Main body of a robot-held right-angle air grinder. Origin where the axes cross: y back along the motor, z up the spindle.

- Motor: 42 mm cartridge from y = 23, exhausting at y = 48.5 to 75.5; an M44 × 1 sleeve closes it at y = 111.
- Pinion: 26.7 mm across at y = 15.
- Spindle: 35 mm bearing stack, z = −30 to −16.5; M36 × 0.75 left-hand ring below it, to −36; 32.4 mm gear above; 26 mm oil wicks, z = −8 to 8; 12 × 10 needle bearing on top.
- Oiler: 5 mm, in front at z = 2.
- Guard: clamps on a 44 mm neck; a 3 mm keeper screw tracks round it at z = −31.5.
- Exhaust: 1,218 L/min at about 0.5 bar, leaving toward −x at z = −5 through a turning cap, 36 outside, 15 bore, x = −34 to −44.8.
- Supports: M8 at x = −47, z = −5, and x = 39.5, z = 0; about 70 N each. At −x the cradle bears on a spacer, pressed over the last 2 mm of the support, with its face at x = −48.5.
- 300 a year.

The exhaust decides the process. Air must be gathered at the motor's side, run forward and turn out through the cap, and no cutter can reach such a passage. A sand core can, and A356 casts well and is light.

The core forms a 47 mm jacket round the motor, a crescent duct and a 29 mm chamber behind the cap. The duct is about 150 mm², so the air runs at 0.0203 m³/s / 1.5 / 150 mm² = 90 m/s. The barrel keeps about 3 mm of wall or more outside the jacket.

The cap turns on a post that also takes one support screw. It is cast 18 mm thick and machined to 14.9 outside. Where it narrows round the screw's hole, 70 N × 14.5 mm / 298 mm³ gives only about 3.4 MPa, with the load at the spacer's face.

Bores, threads and neck are machined after casting, since bearings and gears need true axes. The neck is thin: a groove for the keeper screw leaves 2.3 mm over the ring's thread.

The part in CadQuery (millimetres):

```python
"""Housing."""

import math
import cadquery as cq

COARSE = {3: 0.5, 4: 0.7, 5: 0.8, 6: 1, 8: 1.25}
SHIM_T = 0.5
SPINDLE_BEARING = (15, 35, 11)  # 6202
SPINDLE_WASHER_T = 2
NEEDLE_BEARING = (8, 12, 10)  # HK0810
NEEDLE_SEAT = NEEDLE_BEARING[1] - 0.03
NECK_D, NECK_END, NECK_TOP, NECK_FACE_D, NECK_LEAD = 44, -36, -24, 64, 0.5
HEAD_FOOT_R, HEAD_TOP = 23.5, 22
HEAD_ROWS = [(HEAD_FOOT_R, NECK_END), (HEAD_FOOT_R, NECK_TOP), (23.3, -15), (22.2, -5), (20.5, 5), (17.8, 13.5), (15.2, 18.3), (10.5, 20.8), (0, HEAD_TOP)]  # radius, height
BARREL_R, HOUSING_END = 27.5, 111
BARREL_ROWS = [(0, 14, 14, 16, 15), (10, 25, 22, 21, 20), (20, 29.5, 25.5, 23.5, 23.5), (30, 30, 27, 25, 25.5), (40, 29, 27.5, 26, 27),
               (50, 28, 27.5, 27, 27.5), *((y, *[BARREL_R] * 4) for y in (60, 70, 80, 90)), (101, *[26.6] * 4), (HOUSING_END, *[24.5] * 4)]  # y, then the reach to -x, +x, down, up
BLEND_R = 3
EXHAUST_Z, EXHAUST_FACE, EXHAUST_D, EXHAUST_ROOT_D = -5, 34, 36, 41
LUG_FACE, LUG_D, LUG_ROOT_D = 39.5, 24, 32
LABEL_FROM, LABEL_TO, LABEL_H, LABEL_DEEP = 48, 97, 21, 0.7
OILER_D = 5
OILER_Z = 2
MOTOR_D, MOTOR_SEAT = 42, 23
SLEEVE_THREAD, SLEEVE_PITCH, SLEEVE_THREAD_L = 44, 1, 9
PINION_CORE_D, PINION_CORE_FROM, PINION_ROOM_D, PINION_ROOM_FROM = 24.5, 8.5, 27.5, 12
JACKET_D, JACKET_FROM, JACKET_TO = 47, 45, 80  # the exhaust room round the cylinder
DUCT_ROWS = [(8, 24, 22.5, 24, 2, 7), (15, 21, 19.8, 32, 14, 7), (22, 22.2, 19.6, 41, 40, 7), (30, 22.6, 19.4, 48, 48, 7), (40, 21.8, 19.8, 56, 56, 7), (48, 19.8, 19.6, 60, 60, 7)]
MUFFLER_D = 29
MUFFLER_FLOOR = 20.5
POST_D = 15
POST_CAST_D = 18
POST_END = 47
GEAR_ROOM_D, GEAR_ROOM_TOP = 33, -5.5
BEARING_TOP = -19
BEARING_FOOT = BEARING_TOP - SPINDLE_BEARING[2]
BEARING_SEAT = BEARING_TOP + SPINDLE_WASHER_T + SHIM_T
RING_THREAD = 36
WICK_D = 26
WICK_T = 8
WICK_FOOT = -8
WICK_TOP = WICK_FOOT + 2 * WICK_T
NEEDLE_TOP = WICK_TOP + NEEDLE_BEARING[2]
SIDE_SCREW = 8
LUG_TAP = 17.5
POST_TAP = 16
KEEPER_Z = -31.5


def polar(radius, angle):
    return radius * math.cos(math.radians(angle)), radius * math.sin(math.radians(angle))


def turned(outside, bore=(), plane=cq.Plane.XY()):
    """A round piece along the plane's normal from its outside and its bore, both as (diameter, z) with z rising."""
    back = bore[::-1] or [(0, outside[-1][1]), (0, outside[0][1])]
    piece = (
        cq.Workplane("XZ")
        .polyline([(d / 2, z) for d, z in [*outside, *back]])
        .close()
        .revolve(360, (0, 0, 0), (0, 1, 0))
    )
    return cq.Workplane(obj=piece.val().moved(cq.Location(plane)))


def drill_point(d, point=140):
    return d / 2 / math.tan(math.radians(point / 2))


def tapped(d, length, top, plane):
    """A blind coarse thread at its major diameter, drilled two pitches deeper and ending in the drill's point."""
    core = d - COARSE[d]
    foot = top - length - 2 * COARSE[d]
    return turned([(0, foot - drill_point(core)), (core, foot), (core, top - length), (d, top - length), (d, top)], plane=plane)


def oval(y, near, far, low, high):
    """A section of the barrel: two half ellipses that meet on the parting plane."""
    turns = [math.radians(90 + 15 * k) for k in range(24)]
    points = [((far if math.cos(a) > 0 else near) * math.cos(a), (high + low) / 2 * math.sin(a)) for a in turns]
    plane = cq.Plane((0, y, (high - low) / 2), (1, 0, 0), (0, 1, 0))
    return cq.Workplane(plane).spline(points, periodic=True, makeWire=True).val()


MOTOR_AXIS = cq.Plane((0, 0, 0), (0, 0, -1), (0, 1, 0))  # its x points down
EXHAUST_AXIS = cq.Plane((0, 0, EXHAUST_Z), (0, -1, 0), (-1, 0, 0))
LUG_AXIS = cq.Plane((0, 0, 0), (0, 1, 0), (1, 0, 0))
THREAD_END = HOUSING_END - SLEEVE_THREAD_L
PINION_ROOM = [(PINION_ROOM_D, PINION_ROOM_FROM), (PINION_ROOM_D, MOTOR_SEAT)]
MOTOR_BORE = [(MOTOR_D, MOTOR_SEAT), (MOTOR_D, THREAD_END - 3.5), (SLEEVE_THREAD - SLEEVE_PITCH, THREAD_END - 2), (SLEEVE_THREAD, THREAD_END - 2), (SLEEVE_THREAD, HOUSING_END)]
MOTOR_RELIEF = (SLEEVE_THREAD + 0.2, THREAD_END - 2, 2)  # diameter, from, width
SPINDLE_BORE = [(RING_THREAD, NECK_END), (RING_THREAD, BEARING_FOOT + 0.5), (SPINDLE_BEARING[1] + 0.25, BEARING_FOOT + 0.5), (SPINDLE_BEARING[1] + 0.25, BEARING_FOOT + 2),
                (SPINDLE_BEARING[1], BEARING_FOOT + 2), (SPINDLE_BEARING[1], BEARING_SEAT), (GEAR_ROOM_D, BEARING_SEAT), (GEAR_ROOM_D, GEAR_ROOM_TOP),
                (WICK_D, GEAR_ROOM_TOP), (WICK_D, WICK_TOP), (NEEDLE_SEAT, WICK_TOP), (NEEDLE_SEAT, NEEDLE_TOP)]
NECK_GROOVE = (NECK_D - 3.4, KEEPER_Z - 1.6, 3.2)  # root, from, width


def housing_skin():
    """Head, barrel and the two side bosses, blended into one another."""
    head = (
        cq.Workplane(cq.Plane((0, 0, 0), (-1, 0, 0), (0, 1, 0)))
        .spline(HEAD_ROWS, tangents=[(0, 1), (-1, 0)])
        .lineTo(0, NECK_END)
        .close()
        .revolve(360, (0, 0, 0), (0, 1, 0))
    )
    barrel = cq.Solid.makeLoft([oval(*row) for row in BARREL_ROWS])
    # the seam between head and barrel is the only edge centred in this box
    skin = head.union(cq.Workplane(obj=barrel)).edges(cq.selectors.BoxSelector((-40, 1, -40), (40, 40, 40))).fillet(BLEND_R)

    exhaust = cq.Solid.makeCone(EXHAUST_ROOT_D / 2, EXHAUST_D / 2, EXHAUST_FACE - 6)
    exhaust = exhaust.moved(cq.Location(EXHAUST_AXIS) * cq.Location((0, 0, 6), (0, 0, 1), 180))
    skin = skin.union(cq.Workplane(obj=exhaust))
    skin = skin.faces("%CONE").edges("not(%CIRCLE or %LINE)").fillet(BLEND_R)

    lug = cq.Solid.makeCone(LUG_ROOT_D / 2, LUG_D / 2, LUG_FACE - 10)
    lug = lug.moved(cq.Location(LUG_AXIS) * cq.Location((0, 0, 10)))
    skin = skin.union(cq.Workplane(obj=lug))
    skin = skin.faces("%CONE").faces(">X").edges("not(%CIRCLE or %LINE)").fillet(BLEND_R)
    skin = skin.faces(">X").edges().fillet(1.5)

    # the label's recess
    label = cq.Sketch().rect(LABEL_TO - LABEL_FROM, LABEL_H).vertices().fillet(1.5)
    recess = (
        cq.Workplane("YZ", origin=(-BARREL_R - 2, (LABEL_FROM + LABEL_TO) / 2, 0))
        .placeSketch(label)
        .extrude(8, taper=3)
        .cut(cq.Workplane(MOTOR_AXIS).circle(BARREL_R - LABEL_DEEP).extrude(HOUSING_END))
    )
    return skin.cut(recess)


def duct_section(y, middle, ends, below, above, width):
    """A crescent with one edge for each of its four arcs."""
    crescent = (
        cq.Workplane("XY")
        .moveTo(*polar(ends, 90 - below))
        .threePointArc(polar(middle, 90 + (above - below) / 2), polar(ends, 90 + above))
        .offset2D(width / 2)
    )
    wire = cq.Face.makeFromWires(crescent.val()).clean().outerWire()
    return wire.moved(cq.Location(MOTOR_AXIS) * cq.Location((0, 0, y)))


def cored_rooms():
    """What stays as cast: the front of the pinion's room, and the exhaust's way from the jacket through the duct to the muffler"""
    pinion = cq.Workplane(MOTOR_AXIS).workplane(offset=PINION_CORE_FROM).circle(PINION_CORE_D / 2).extrude(JACKET_FROM)
    jacket_points = [(0, JACKET_FROM - 4), (MOTOR_D / 2 - 2, JACKET_FROM - 4), (JACKET_D / 2, JACKET_FROM),
                     (JACKET_D / 2, JACKET_TO), (MOTOR_D / 2 - 2, JACKET_TO + 4), (0, JACKET_TO + 4), (0, JACKET_FROM - 4)]
    jacket_half = cq.Sketch().polygon(jacket_points).vertices(">X").fillet(2)
    jacket = cq.Workplane("XZ").placeSketch(jacket_half).revolve(360, (0, 0, 0), (0, 1, 0))
    jacket = cq.Workplane(obj=jacket.val().moved(cq.Location(MOTOR_AXIS)))
    duct = cq.Solid.makeLoft([duct_section(*row) for row in DUCT_ROWS])
    muffler = turned([(MUFFLER_D, MUFFLER_FLOOR), (MUFFLER_D, POST_END + 3)], [(POST_CAST_D, MUFFLER_FLOOR), (POST_CAST_D, POST_END + 3)], EXHAUST_AXIS)
    muffler = muffler.faces(">X").edges().fillet(2)
    return pinion.union(jacket).union(cq.Workplane(obj=duct)).union(muffler)


housing = housing_skin().cut(cored_rooms())

# the post that the exhaust cap turns on
housing = housing.union(
    cq.Workplane(EXHAUST_AXIS).workplane(offset=EXHAUST_FACE).circle((POST_D - 0.1) / 2).extrude(POST_END - EXHAUST_FACE)
)

neck = [(NECK_D - 2 * NECK_LEAD, NECK_END), (NECK_D, NECK_END + NECK_LEAD), (NECK_D, NECK_TOP)]
housing = housing.cut(turned([(NECK_FACE_D, NECK_END), (NECK_FACE_D, NECK_TOP)], neck))
root, groove_from, groove_width = NECK_GROOVE
groove_to = groove_from + groove_width
housing = housing.cut(turned([(NECK_FACE_D, groove_from), (NECK_FACE_D, groove_to)], [(root, groove_from), (root, groove_to)]))

housing = housing.cut(turned(SPINDLE_BORE))
housing = housing.cut(turned(PINION_ROOM + MOTOR_BORE, plane=MOTOR_AXIS))
housing = housing.cut(
    cq.Workplane(MOTOR_AXIS).workplane(offset=MOTOR_RELIEF[1]).circle(MOTOR_RELIEF[0] / 2).extrude(MOTOR_RELIEF[2])
)
housing = housing.cut(tapped(SIDE_SCREW, POST_TAP, POST_END, EXHAUST_AXIS))
housing = housing.cut(tapped(SIDE_SCREW, LUG_TAP, LUG_FACE, LUG_AXIS))
housing = housing.cut(cq.Workplane("XZ", origin=(0, 0, OILER_Z)).circle(OILER_D / 2).extrude(HEAD_FOOT_R))

result = housing
```
